This piece holds a corner of a twelve-sided twisty puzzle in place. Datum: the puzzle's middle, with the axis out through the corner.

- Three coloured shells are pushed on square to the axis, 120° apart. Each has a 2.5 mm round socket, centred 36.5 mm out and open from 1.8 to 4.8 mm off the axis. Together they close round the stalk in a 4.4 mm opening, 32.1 mm out.
- Below, the stalk hooks under three edge pieces. Their noses come within 2.4 mm of the axis, 31.4 mm out. Their undersides touch round tracks of 21 mm radius about the three face axes, which lean 37.4° toward the shells. The stalk slides in these tracks.
- It passes spring wells 8.5 mm across, on face axes 63.4° apart, which begin 23.6 mm out.
- Load: 15 N in any direction at the corner's point, 44 mm out.

Four million a year, for oiled indoor use. Mould slides must be square to the pull.

The hook must fit three tracks at once, so the foot is simply what the three 21 mm drums have in common, between 24.6 and 31 mm out. It reaches 4.7 mm under each edge and clears the wells by about 0.3 mm. Its three lobes are rounded 2 mm to lead it into the next track.

Foot, neck and pegs are one ABS moulding, so they can't part. The neck is 4.4 mm thick, to fill the shells' opening. Above it the post is only 3.4 mm; a sideways 15 N could bend that by 15 × 10 = 150 N·mm, or 39 MPa. ABS yields at about 40, so this needs a test.

Three pegs of 2.55 mm grip the sockets by 0.05 mm. A cone 5.2 mm deep hollows the sole, so that the foot doesn't sink.

The mould parts through one peg. One slide forms the side between the other two pegs, another the sole.

CAD program (FreeCAD, mm):

```python
"""Corner stalk. The foot that runs under three edges, led in by its round lobes, and a post with a peg for each third."""

from math import asin, atan, degrees, radians, sin, sqrt

import FreeCAD as App
import Part
from FreeCAD import Vector

ACROSS = 70
AXIS_ANGLE = degrees(atan(2))  # between neighbouring faces
EDGE_TILT = AXIS_ANGLE / 2  # from an edge's axis to those of its two faces
CORNER_TILT = degrees(asin(2 * sin(radians(EDGE_TILT)) / sqrt(3)))  # from a corner's axis to those of its three faces
TRACK_R = 21  # the circle that a layer's feet run on
GAP = 0.2  # where nothing is to bear
SEAM_R = 0.5  # round on the rim of the sole
WALL, THIN_WALL = 1.2, 1
SMALL_ROOT_R = 0.3
SOCKET_D, GRIP = 2.5, 0.05  # pins and pegs are so much wider than their sockets
PIN_R, BOSS_R = (SOCKET_D + GRIP) / 2, SOCKET_D / 2 + THIN_WALL
LEAD_IN = 0.3
CORNER_SOLE, FOOT_TOP, CORNER_NECK = 24.6, 31, 32
LOBE_R, RECESS_R, RECESS_DEPTH = 2, 5.8, 5.2
NECK_R, POST_R, POST_TOP = 2.2, 1.7, 38.1
PEG_Z, PEG_END = 36.5, 4.6


def leaning(tilt, bearing):
    """The plane through the middle of the puzzle whose normal leans from Z by tilt, toward bearing."""
    return App.Placement(Vector(0, 0, 0), App.Rotation(bearing, tilt, 0))


CORNER_FACES = [leaning(CORNER_TILT, bearing) for bearing in (0, 120, 240)]


def track(face):
    """The drum that the feet of a turning face sweep."""
    drum = Part.makeCylinder(TRACK_R, ACROSS)
    drum.Placement = face
    return drum


peg = Part.makeCylinder(PIN_R, PEG_END, Vector(0, 0, PEG_Z), Vector(1, 0, 0))
peg = peg.makeChamfer(LEAD_IN, [max(peg.Edges, key=lambda e: e.CenterOfMass.x)])

stalk = Part.makeBox(ACROSS, ACROSS, FOOT_TOP - CORNER_SOLE, Vector(-ACROSS / 2, -ACROSS / 2, CORNER_SOLE))
for face in CORNER_FACES:
    stalk = stalk.common(track(face))
stalk = stalk.makeFillet(
    LOBE_R,
    [e for e in stalk.Edges if CORNER_SOLE + GAP < e.CenterOfMass.z < FOOT_TOP - GAP],
)
sole = min(stalk.Faces, key=lambda f: f.CenterOfMass.z)
stalk = stalk.makeFillet(SEAM_R, sole.Edges)

profile = Part.makePolygon([
    Vector(x, 0, z)
    for x, z in [
        (0, FOOT_TOP), (NECK_R, FOOT_TOP), (NECK_R, CORNER_NECK + WALL + GAP), (POST_R, PEG_Z - BOSS_R - GAP),
        (POST_R, POST_TOP - GAP / 4), (0, POST_TOP), (0, FOOT_TOP),
    ]
])
post = Part.Face(profile).revolve(Vector(0, 0, 0), Vector(0, 0, 1), 360)
stalk = stalk.fuse(post).removeSplitter()
root = min(stalk.Edges, key=lambda e: e.CenterOfMass.distanceToPoint(Vector(0, 0, FOOT_TOP)))
stalk = stalk.makeFillet(SMALL_ROOT_R, [root])

recess = Part.makeCone(RECESS_R, 0, RECESS_DEPTH, Vector(0, 0, CORNER_SOLE))
stalk = stalk.cut(recess)
for bearing in (0, 120, 240):
    stalk = stalk.fuse(peg.rotated(Vector(0, 0, 0), Vector(0, 0, 1), bearing))

result = stalk.removeSplitter()
Part.show(result)
```
